We need the lower half of a robot's traverse beam, 3,915 mm long. Measure from the free end, the underside and the centreline.

- A flat steel deck, 300 wide and 20 thick, is welded on top and brings the beam to 125 high. Over the last 145 mm at the drive end only its front 135 mm remain, as the gearbox rises through it.
- Two flats, 40 wide and centred at ±115, support it from 1,360 to 3,690. The first bolts are at 1,425.
- A carriage on the deck runs out to 465, bringing 3.2 kN and 3.5 kN·m of twist.
- Rear side: tray hangers at 140, 695, 1,250 and 1,805, each on two M8 screws, 40 and 80 up.
- At 3,845 a gearbox of 120 diameter passes out to the rear, its axis 98 up. Its plate stands on the inside floor, 89.5 behind the centreline, with M8 screws at ±20 and ±50 and 6 mm dowels at ±35 from the gearbox axis.

Indoor use; 120 a year.

Twist decides the form. The channel and the deck must close into a box, so this part is a plain U, 300 wide and 105 high, whose two edges meet the deck. In 8 mm wall the box twists about 0.8 mrad over the 960 mm beyond the first bolts.

S235 sheet, laser-cut and bent to a 10 mm inside radius, gives floor and both walls in one piece, so the box's only long seams are those to the deck. The wall is also thick enough to tap M8 directly for the hangers.

At the drive end the rear wall is cut down to 35 mm over the last 145 mm. The gearbox's lowest point is 38 mm up, so it clears by 3 mm, and the remaining sill stiffens the floor under the motor plate. That floor has four 9 mm screw holes and two reamed dowel holes. Threads and dowel holes are made after welding, which would otherwise shift them.

The model, in build123d:

```python
"""Beam channel, along z from its free end, with y up from its underside and x to the rear from its centreline. So RIGHT looks to the rear here, and FRONT looks down."""

from collections import namedtuple
from build123d import *

UP = (0, 0, 1)
RIGHT = (1, 0, 0)
BACK = (0, 1, 0)
FRONT = (0, -1, 0)


def row(first, pitch, count):
    return [first + k * pitch for k in range(count)]


CLEAR = {3: 3.2, 4: 4.5, 5: 5.5, 6: 6.6, 8: 9, 10: 11, 12: 13.5, 16: 17.5, 20: 22}
Bearing = namedtuple("Bearing", "name bore outside width ring seat")  # seats to N7
B6204 = Bearing("6204", 20, 47, 14, 28.6, 46.98)
SHEET = 2
PLATE = 15
DOWEL_FREE = 6.02
BEAM_X0, BEAM_X1, BEAM_W, BEAM_H = -3320, 595, 300, 125
BEAM_WALL, BEAM_BEND, DECK = 8, 10, 20
CHANNEL = [(-BEAM_W / 2, BEAM_H - DECK), (-BEAM_W / 2, 0), (BEAM_W / 2, 0), (BEAM_W / 2, BEAM_H - DECK)]
DRIVE_NOTCH = 145
DRIVE_SILL = 35
Belt = namedtuple("Belt", "teeth radius width bearing ear fork_h fork_base clamp_w clamp_t bolt bolts_apart")
TRAVERSE_BELT = Belt(40, 50, 60, B6204, 12, 34, 50, 88, 12, 6, 74)
RIM_W = 2
RIM_PLAY = 1
WHEEL_EXTRA = 2 * (RIM_W + RIM_PLAY)
TRAVERSE_BELT_Y = 40
TRAVERSE_DRIVE_X = 525
Drive = namedtuple("Drive", "ratio body length pilot circle bolt shaft key collar wheel height plate foot flange motor_l motor_pilot motor_circle motor_shaft motor_shaft_l")
TRAVERSE_DRIVE = Drive(10, 120, 105, 90, 108, 8, 32, 10, 24, TRAVERSE_BELT.width + WHEEL_EXTRA, 90, PLATE, 8, 130, 150, 110, 145, 22, 55)
HANGER_X = row(-3180, 555, 4)
HANGER_SCREWS = (40, 80)


def outline(corners, plane=Plane.XY):
    """A closed sketch through corners (x, y) or (x, y, radius)."""
    if sum(a[0] * b[1] - a[1] * b[0] for a, b in zip(corners, corners[1:] + corners[:1])) < 0:
        corners = corners[::-1]
    with BuildSketch(plane) as sketch:
        Polygon(*[corner[:2] for corner in corners], align=None)
        for x, y, radius in (corner for corner in corners if len(corner) > 2):
            fillet(sketch.vertices().sort_by_distance((x, y, 0))[0], radius)
    return sketch.sketch


def sheet_faces(path, thickness, radius):
    """The corners of both faces of a folded sheet whose metal lies left of path."""
    points = [Vector(*p) for p in path]
    normals = [Vector(UP).cross(b - a).normalized() for a, b in zip(points, points[1:])]
    near, far = [], []
    for p, a, b in zip(points, normals[:1] + normals, normals + normals[-1:]):
        q, turn = p + (a + b) * (thickness / (1 + a.dot(b))), a.cross(b).Z
        bent = abs(turn) > 1e-6
        near.append((p.X, p.Y, radius + thickness * (turn > 0)) if bent else (p.X, p.Y))
        far.append((q.X, q.Y, radius + thickness * (turn < 0)) if bent else (q.X, q.Y))
    return near, far


def folded(path, thickness=SHEET, radius=None):
    """The section of a folded sheet; the inside radius is one thickness unless given."""
    near, far = sheet_faces(path, thickness, radius or thickness)
    return outline(near + far[::-1])


def at(origin, z=UP, x=None):
    """A place with its z axis, and its x axis where that matters."""
    return Plane(origin, x_dir=x or (BACK if abs(z[0]) > 0.9 else RIGHT if z[0] == 0 else UP), z_dir=z).location


def block(xs, ys, zs, mode=Mode.ADD):
    with Locations((sum(xs) / 2, sum(ys) / 2, sum(zs) / 2)):
        Box(abs(xs[1] - xs[0]), abs(ys[1] - ys[0]), abs(zs[1] - zs[0]), mode=mode)


def holes(d, mouths, depth, face=UP):
    """Holes from a face that looks the given way."""
    with Locations(*[at(mouth, face) for mouth in mouths]):
        Hole(d / 2, depth)


def foot_holes(drive):
    return [k * drive.body / 3 for k in (-1.25, -0.5, 0.5, 1.25)]


def dowels_between(screws):
    """A dowel in the middle of each outer pair of a motor plate's screws."""
    return [((a[0] + b[0]) / 2, (a[1] + b[1]) / 2) for a, b in (screws[:2], screws[2:])]


def drive_offset(drive):
    """From a reducer's face to the middle of its wheel."""
    return drive.collar + drive.wheel / 2


TRAVERSE_DRIVE_Y = TRAVERSE_BELT_Y + drive_offset(TRAVERSE_DRIVE)
TRAVERSE_DRIVE_SCREWS = [(TRAVERSE_DRIVE_X + x, TRAVERSE_DRIVE_Y - PLATE / 2) for x in foot_holes(TRAVERSE_DRIVE)]

with BuildPart() as piece:
    extrude(folded(CHANNEL, BEAM_WALL, BEAM_BEND), BEAM_X1 - BEAM_X0)
    block((0, BEAM_W), (DRIVE_SILL, BEAM_H), (BEAM_X1 - BEAM_X0 - DRIVE_NOTCH, BEAM_X1 - BEAM_X0), Mode.SUBTRACT)
    holes(8, [(BEAM_W / 2, y, x - BEAM_X0) for x in HANGER_X for y in HANGER_SCREWS], BEAM_WALL, RIGHT)
    holes(CLEAR[8], [(y, 0, x - BEAM_X0) for x, y in TRAVERSE_DRIVE_SCREWS], BEAM_WALL, FRONT)
    holes(DOWEL_FREE, [(y, 0, x - BEAM_X0) for x, y in dowels_between(TRAVERSE_DRIVE_SCREWS)], BEAM_WALL, FRONT)

result = piece.part
```
